- Guard in a heated washing tank. It keeps a crane-lowered grid and its load off the sound emitters and heaters along the rear wall.
- Datum: wet face of the rear wall, top of the tank floor. Brim at 1623 mm, front wall 1900 mm away.
- Five stand at 0, ±460 and ±920 mm from the tank's middle. A weld runs along the corner of floor and wall.
- Wall emitters beside them stand 82 mm proud, from 560 to 1460 mm up. Floor emitters begin 115 mm from the wall.
- Heater bundles, 51 mm across, have their axes 45 mm from the wall, at heights of 105, 205, 380 and 480 mm. The left set lacks the highest.
- The grid is 1784 mm wide and weighs 3.24 t loaded. Assume it hangs 50 mm out of plumb on 3 m of hoist.
- Alkaline detergent, oil and sludge, up to 70 °C.
- 60 a year.

The grid must find its lane without touching anything delicate, so this is a fin set edge-on to the load. It is laser cut from 8 mm stainless 304, which stands the hot detergent, and welded to the wall.

It stands 97 mm proud: 15 mm more than the wall emitters, and 18 mm short of the floor emitters. That leaves a lane of 1803 mm for the 1784 mm grid. The top slopes from the wall at 1608 mm to full depth at 1470 mm, so a grid that comes down too far back is led forward before it reaches the emitters' tops at 1460 mm.

Four 60 mm holes pass the heater bundles with over 4 mm all round. All five fins have all four, so one piece fits every place. The side push is 0.53 kN (31.8 kN x 50 / 3000). On the 22 mm strip in front of a hole it gives about 12 MPa (FL/4 over 60 mm). A 25 mm clipped corner clears the tank's weld.

CAD program (OpenSCAD, mm):

```openscad
// Fender. A fin on the rear wall, proud of emitters, heaters and probes; its ramp leads grid and load into their lane.

$fn = 96;

TANK_W = 1900;
SOCKET_Y = 905;  // heaters and sensors lie along the rear wall, clear of the load
HEATER_Z = [105, 205, 380, 480];  // right wall
FENDER_PLATE = 8;
FENDER_PROUD = 97;
FENDER_RAMP = [1470, 1608];
FENDER_HOLE = 60;
FENDER_CLIP = 25;

module outline() {
    polygon([
        [0, FENDER_CLIP],
        [0, FENDER_RAMP[1]],
        [-FENDER_PROUD, FENDER_RAMP[0]],
        [-FENDER_PROUD, 0],
        [-FENDER_CLIP, 0]
    ]);
}

module holes() {
    for (z = HEATER_Z)
        translate([SOCKET_Y - TANK_W / 2, z])
            circle(d = FENDER_HOLE);
}

rotate([90, 0, 90])
    linear_extrude(height = FENDER_PLATE, center = true)
        difference() {
            outline();
            holes();
        }
```
